- Front face of a drone's stabilised camera: it closes the housing, holds the cover glass and shades it.
- Datum: the tilt axis at mid-width; distances forward, sideways and up.
- Housing: its rim lies 12 mm forward, 41.4 mm wide, from 22 mm below to 21.5 mm above, corner radius 7. Its inside is 38.9 mm wide, 1.2 mm behind the rim.
- Lens barrel: 28 mm across, ends 17.4 mm forward. The front lens is 12 mm across, 15.2 mm forward, and sees 84°.
- Cover glass: 28 mm, 0.8 mm thick.
- Fork arms: 21.6 mm to each side. The fork's back lies 27.5 mm from the axis, and the camera tilts from -135 to +100°.
- Load: its own weight and handling; every gram must be turned by a 0.007 N m motor.
- Outdoors, dry and dusty, -10 to 40 °C.
- Yearly need: 300,000.

When the camera looks down and back, the lower front edge swings past the fork, 27.5 mm from the axis. So the face slopes in: 18 mm forward, its lower edge has risen to 19.2 mm below the axis, and √(18² + 19.2²) = 26.3 mm clears.

The face lies 19 mm forward and 1.2 mm thick, which leaves 0.4 mm to the lens barrel. The glass sits in a 28.2 mm recess, on a ledge round a 25 mm opening. At 42° from the lens's edge, the view is only about 19 mm wide there, so the ledge stays out of the picture. A rim 2 mm high shades the glass and keeps it 1.2 mm back from whatever the camera is laid on.

Six tongues reach 1.2 mm into the housing with 0.1 mm to its walls, and centre the bezel while the glue sets. The four at the sides alone would let it slide over 1 mm up or down on the housing's rim, so one above and one below set its height. These two span 40.8 mm; the housing is 2.5 mm smaller inside than at its rim, so 43.5 - 2.5 = 41 mm high.

A380 die casting gives the thin walls, ledge and tongues together. A straight 25 mm opening would grip its core, so it widens by 2° a side toward the glass, to 25.1 mm. The part is tumbled and painted black.

The part in CadQuery (millimetres):

```python
"""Camera bezel. The camera's face with its lens hood.

The origin is on the tilt axis at mid-width; forward is -x, up is +z.
"""

import math
import cadquery as cq

SIDES = (-1, 1)  # left, right
CAST_WALL = 1.2
BEZEL = [(-12, 20.7, -22, 21.5, 7), (-18, 20.3, -19.2, 21.1, 7), (-19, 19.4, -18, 20.2, 6.4)]
GLASS_D = 28


def outline(half, z0, z1, radius, x):
    """A closed wire around a rounded rectangle, across the x axis."""
    sag = radius * (1 - math.sqrt(0.5))
    return (
        cq.Workplane("YZ", origin=(x, 0, 0))
        .moveTo(-half, z0 + radius)
        .threePointArc((-half + sag, z0 + sag), (-half + radius, z0))
        .lineTo(half - radius, z0)
        .threePointArc((half - sag, z0 + sag), (half, z0 + radius))
        .lineTo(half, z1 - radius)
        .threePointArc((half - sag, z1 - sag), (half - radius, z1))
        .lineTo(-half + radius, z1)
        .threePointArc((-half + sag, z1 - sag), (-half, z1 - radius))
        .close()
        .val()
    )


def slab(y0, y1, z0, z1, x0, x1, draft=1.0):
    """A rectangle drawn from x0 to x1, narrowing by the draft."""
    width, height = abs(y1 - y0), abs(z1 - z0)
    depth = abs(x1 - x0) * math.tan(math.radians(draft))
    return (
        cq.Workplane("YZ", origin=(x0, (y0 + y1) / 2, (z0 + z1) / 2))
        .rect(width, height)
        .workplane(offset=x1 - x0)
        .rect(width - 2 * depth, height - 2 * depth)
        .loft(ruled=True)
    )


def turned(profile):
    """A profile (radius, x) revolved about the x axis."""
    return cq.Workplane("XY").polyline([(x, r) for r, x in profile]).close().revolve(360, (0, 0, 0), (1, 0, 0))


def peg(diameter, x0, x1, draft=1.0):
    """A round core pin with this diameter at x0, narrowing toward x1; a negative draft widens it."""
    far = diameter / 2 - abs(x1 - x0) * math.tan(math.radians(draft))
    return turned([(0, x0), (diameter / 2, x0), (far, x1), (0, x1)])


def camera_body(rows, wall=0.0):
    """From the rim at the first row to the closed end at the last."""
    way = math.copysign(wall, rows[-1][0] - rows[0][0])
    shifts = [-way, *(-way * 0.4 for _ in rows[2:]), -way]
    wires = [
        outline(half - wall, z0 + wall, z1 - wall, r - wall, x + shift)
        for (x, half, z0, z1, r), shift in zip(rows, shifts)
    ]
    return cq.Workplane(obj=cq.Solid.makeLoft(wires, True))


rim, front = BEZEL[0][0], BEZEL[-1][0]
bezel = camera_body(BEZEL).cut(camera_body(BEZEL, CAST_WALL))
for s in SIDES:  # tongues that locate it in the housing
    for z in (-13, 13):
        bezel = bezel.union(slab(s * 18, s * 19.35, z - 1.2, z + 1.2, rim + 1.2, front + 0.6, -1))
        bezel = bezel.union(slab(s * 18.5, s * 19.8, z - 1.1, z + 1.1, rim - 0.1, front + 1, -1))
# one above and one below set its height; the lower one ends inside the sloping wall
bezel = bezel.union(slab(-1.2, 1.2, 18.8, 20.15, rim + 1.2, front + 0.6, -1))
bezel = bezel.union(slab(-1.1, 1.1, 19.3, 20.6, rim - 0.1, front + 1, -1))
bezel = bezel.union(slab(-1.2, 1.2, -20.65, -19.45, rim + 1.2, rim - 2.4, -1))
bezel = bezel.union(turned([(0, front + 0.5), (16.4, front + 0.5), (15.6, front - 2), (0, front - 2)]))
# both widen toward the glass's side, where their core draws out
bezel = bezel.cut(peg(GLASS_D + 0.2, front, front - 3, -4)).cut(peg(GLASS_D - 3, front + 1.3, front - 1, -2))

result = bezel
```
